- Tightens a kitchen machine's clamp from below the table, by finger and thumb.
- Heights are from the fixed jaw's sole, downward. The boss is tapped 3/8-16 UNC right through, from 47.5 to 73 mm.
- Table tops: 10 to 40 mm thick.
- Pad: a loose steel dish, 3 mm thick at its 5.3 mm hole, with its rim 7 mm above its underside. It must turn and rock on the screw's tip, stay on it for good, and bear on the wood by its rim alone.
- The table's edge is 16 mm from the screw's axis; rails may begin 50 mm from that edge.
- Thrust 1,700 N at most, from 2.5 N m.
- Splashed with juice and rinsed.
- 20,000 a year.

Handle and shank in one piece leave no cross-bar to lose, so this is a mild steel drop forging, parted in the plane of the bow. The shank is then turned and threaded. The bow is 5.5 mm bar, about 33 mm across, and clears a rail.

The thread is 43 mm long. On thin tops the part below it enters the boss, so a neck is turned to 7.6 mm, under the tapped hole's core of 9.525 − 1.08 × 1.59 = 7.8 mm. The boss takes the thrust above the neck, which carries only the bow's 2.5 N m: 16 × 2,500 / (π × 7.6³) = 29 MPa in shear. Between boss and pad the thread's own core, 9.525 − 1.23 × 1.59 = 7.6 mm, sees 1,700 / 45.4 = 37 MPa in compression.

At the top a 7.6 mm shoulder pushes the pad. A 5 mm spigot passes through it and is flared to 7 mm above, with 0.15 mm of play. The spigot is hollow only near its end, so flaring doesn't swell it in the pad's hole. The flare ends 4.15 mm above the shoulder, well below the pad's rim.

The part in CadQuery (millimetres):

```python
"""Clamp screw. z runs upward on the screw's axis, from the foot of the pip under the bow.
As drawn the pad is set for a top 15.5 mm thick, and the jaw's sole is at z = 107.5."""

import cadquery as cq

THREAD = 9.525
NECK_D, THREAD_FROM, PAD_AT = 7.6, 42, 85  # on thin tops the neck runs inside the boss's thread, so it is turned
BALL_D, BALL_AT, BOW_BAR, PIP_D = 11, 21.5, 5.5, 4
BOW = [(2, 24.5), (8, 26), (13.5, 17), (12.3, 8), (7.5, 4.5)]
BOW_DIP = 7
SPIGOT_D, SPIGOT_BORE, FLARE, PAD_PLAY = 5, 3.5, 1, 0.3  # the spigot is hollow above the pad, and flared there
PAD_SHEET = 3
FLARE_AT = PAD_AT + PAD_SHEET + PAD_PLAY / 2


def bow():
    """The clamp screw's head and neck."""
    path = cq.Workplane("XZ").spline([*BOW, (0, BOW_DIP), *[(-x, z) for x, z in BOW[::-1]]])
    start = cq.Plane(origin=path.val().startPoint(), normal=path.val().tangentAt(0))
    head = cq.Workplane(start).circle(BOW_BAR / 2).sweep(path)

    ball = cq.Workplane("XY").sphere(BALL_D / 2).rotate((0, 0, 0), (0, 0, 1), 90).translate((0, 0, BALL_AT))
    neck = cq.Workplane("XY", origin=(0, 0, BALL_AT)).circle(NECK_D / 2).extrude(THREAD_FROM - BALL_AT)

    r = PIP_D / 2
    pip = (
        cq.Workplane("YZ")
        .moveTo(0, 0)
        .threePointArc((r * 0.5**0.5, r - r * 0.5**0.5), (r, r))
        .lineTo(r, BOW_DIP)
        .lineTo(0, BOW_DIP)
        .close()
        .revolve(360, (0, 0, 0), (0, 1, 0))
    )
    return head.union(ball).union(neck).union(pip)


lead = (THREAD - NECK_D) / 2
shank = (
    cq.Workplane("XZ")
    .polyline([
        (0, THREAD_FROM - lead), (NECK_D / 2, THREAD_FROM - lead), (THREAD / 2, THREAD_FROM), (THREAD / 2, PAD_AT - lead),
        (NECK_D / 2, PAD_AT), (SPIGOT_D / 2, PAD_AT), (SPIGOT_D / 2, FLARE_AT),
        (SPIGOT_D / 2 + FLARE, FLARE_AT + FLARE / 2), (SPIGOT_BORE / 2 + 1.5 * FLARE, FLARE_AT + FLARE),  # flared over the pad
        (SPIGOT_BORE / 2, FLARE_AT), (0, FLARE_AT - 0.3 * SPIGOT_BORE),
    ])
    .close()
    .revolve(360, (0, 0, 0), (0, 1, 0))
)

result = bow().union(shank)
```
